This part is the floor of a desktop enclosure for a graphics card. It carries the whole 6.2 kg, plus a 2 kg card. Datum: middle of the case's lower rear edge; x right, y forward, z up, in mm. The case is 198 wide and 382 deep.

- Two coated end walls, lowered in from above, stand at y 1.2 to 2.2 and 379.8 to 380.8. They have 2.7 holes at x ±59.5, z 5.3.
- The side covers start at z 24.5.
- A circuit board has its underside at z 20, on M3 screws at (-61, 12), (7.5, 30), (-61, 72), (36, 100), (-44, 172) and (24, 186).
- A supply bracket has 2.7 holes at (-81, 25) and (-81, 127).
- Power leads are tied down at (-25, 300).
- Five glued feet, 20 across and 3 high, go under the floor at (±72, 45), (±72, 337) and (36, 100).

Pushing in a card puts 100 N on the board near (23, 103). Indoor use. We need 20,000 a year.

A folded tray does this job. I use 1.2 mm DC01 steel, pierced and blanked in a die, folded on a brake and powder coated.

The sides rise to z 21 on an 11.2 mm outer radius, which leaves 3.5 mm below the covers. A 5 mm inward ledge stiffens each side. It can't be much wider: the 20 mm roll that forms the corner clears it by 0.6 mm, and a 7 mm ledge would hit. The ledge stops 0.9 mm short of each end wall, so that the coated wall drops in behind the 9 mm end flange. That flange ends where the round corner begins, so no metal has to be drawn.

The rivet holes are 2.9 mm over the walls' 2.7, so the sheets can float. Six 4.2 mm holes take clinched standoffs; the one at (36, 100) is closest to the card's push. A strip of floor, cut free at its sides and raised 3.5 mm, takes the cable tie without another part.

CAD program (CadQuery, mm):

```python
"""Base."""

from math import radians, tan
import cadquery as cq

WIDTH = 198
DEPTH = 382
SKIN = 1.2
CORNER = 10 + SKIN  # outer radius of the long corners; the end flanges stop where it begins, with no lip drawn round it
FIT = 0.7
SIDE = WIDTH / 2
EDGE = 2 * SKIN  # outer radius of the flanges' bends
BASE_LIP = 9
BASE_TAB = 7
BASE_TOP = 21
LEDGE = 5  # the base's inward edge; any wider, it would hit the roll that forms the corner below it
RIVET_CLEAR = 2.9
BASE_RIVETS = [(-59.5, 5.3), (59.5, 5.3)]
CLINCH_HOLE = 4.2
SUPPORT_X = (-87.5, -8)
SUPPORT_Y = (32, 120)
SUPPORT_FOOT = 14
SUPPORT_RIVETS = [(SUPPORT_X[0] + 6.5, y + way * SUPPORT_FOOT / 2) for y, way in zip(SUPPORT_Y, (-1, 1))]
SOCKET_POST = (36, 100)  # this standoff takes the push when a card goes in, and has a foot under it
SHELF_POST = (-61, 72)  # its screw is driven through the supply support
BOARD_SCREWS = [(-61, 12), (7.5, 30), SHELF_POST, SOCKET_POST, (-44, 172), (24, 186)]
TIE = (-25, 300)
BRIDGE = (20, 5, 3.5)
TIP = 1.5  # corner radius of a flange's free edge


def flange(plane, leg, run):
    """A square bend along the outer corner at the plane's origin, with its leg along the plane's y.

    Its other side, along the plane's x, lies within the sheet that it leaves.
    """
    root = 2 * EDGE
    return (
        cq.Workplane(plane)
        .moveTo(root, 0)
        .lineTo(EDGE, 0)
        .tangentArcPoint((0, EDGE), relative=False)
        .lineTo(0, leg)
        .lineTo(SKIN, leg)
        .lineTo(SKIN, EDGE)
        .tangentArcPoint((EDGE, SKIN), relative=False)
        .lineTo(root, SKIN)
        .close()
        .extrude(run)
    )


def bridge(body, x, y):
    """A strip of the floor that is cut free at its sides and raised."""
    (length, width, height), mitre = BRIDGE, SKIN / 2 * tan(radians(22.5))
    ramp = lambda shift, z: [(side * (length / 2 - h + shift), z + h) for side, h in ((-1, 0), (-1, height), (1, height), (1, 0))]
    gap = cq.Workplane("XY", origin=(x, y, 0)).box(width, length - 2 * mitre, SKIN, centered=(True, True, False))
    strip = (
        cq.Workplane("YZ", origin=(x, y, 0))
        .polyline(ramp(-mitre, 0) + ramp(mitre, SKIN)[::-1])
        .close()
        .extrude(width / 2, both=True)
    )
    return body.cut(gap).union(strip)


flat = SIDE - CORNER
wall_top = BASE_TOP - EDGE

# one quarter of the base: floor and side wall
base = (
    cq.Workplane("XZ", origin=(0, EDGE, 0))
    .moveTo(0, 0)
    .lineTo(flat, 0)
    .tangentArcPoint((SIDE, CORNER), relative=False)
    .lineTo(SIDE, wall_top)
    .lineTo(SIDE - SKIN, wall_top)
    .lineTo(SIDE - SKIN, CORNER)
    .tangentArcPoint((flat, SKIN), relative=False)
    .lineTo(0, SKIN)
    .close()
    .extrude(-(DEPTH / 2 - EDGE))
)

lip = flange(cq.Plane.named("YZ"), BASE_LIP, flat).edges("|Y and >X and >Z").fillet(TIP)

# the ledge stops short, so that the coated end wall drops in between it and the tab
ledge = flange(
    cq.Plane(origin=(SIDE, EDGE + FIT, BASE_TOP), xDir=(0, 0, -1), normal=(0, 1, 0)),
    LEDGE,
    DEPTH / 2 - EDGE - FIT,
)

tab = (
    flange(
        cq.Plane(origin=(SIDE, 0, CORNER), xDir=(0, 1, 0), normal=(0, 0, 1)),
        BASE_TAB,
        wall_top - CORNER,
    )
    .edges("|Y and <X")
    .fillet(TIP)
)

base = base.union(lip).union(ledge).union(tab)
base = base.mirror("YZ", union=True)
base = base.mirror("XZ", (0, DEPTH / 2, 0), union=True)

rivets = cq.Workplane("XZ").pushPoints(BASE_RIVETS).circle(RIVET_CLEAR / 2).extrude(-DEPTH)
screws = cq.Workplane("XY").pushPoints(BOARD_SCREWS).circle(CLINCH_HOLE / 2).extrude(EDGE, both=True)
support_rivets = cq.Workplane("XY").pushPoints(SUPPORT_RIVETS).circle(RIVET_CLEAR / 2).extrude(EDGE, both=True)
base = base.cut(rivets).cut(screws).cut(support_rivets)

result = bridge(base, *TIE)
```
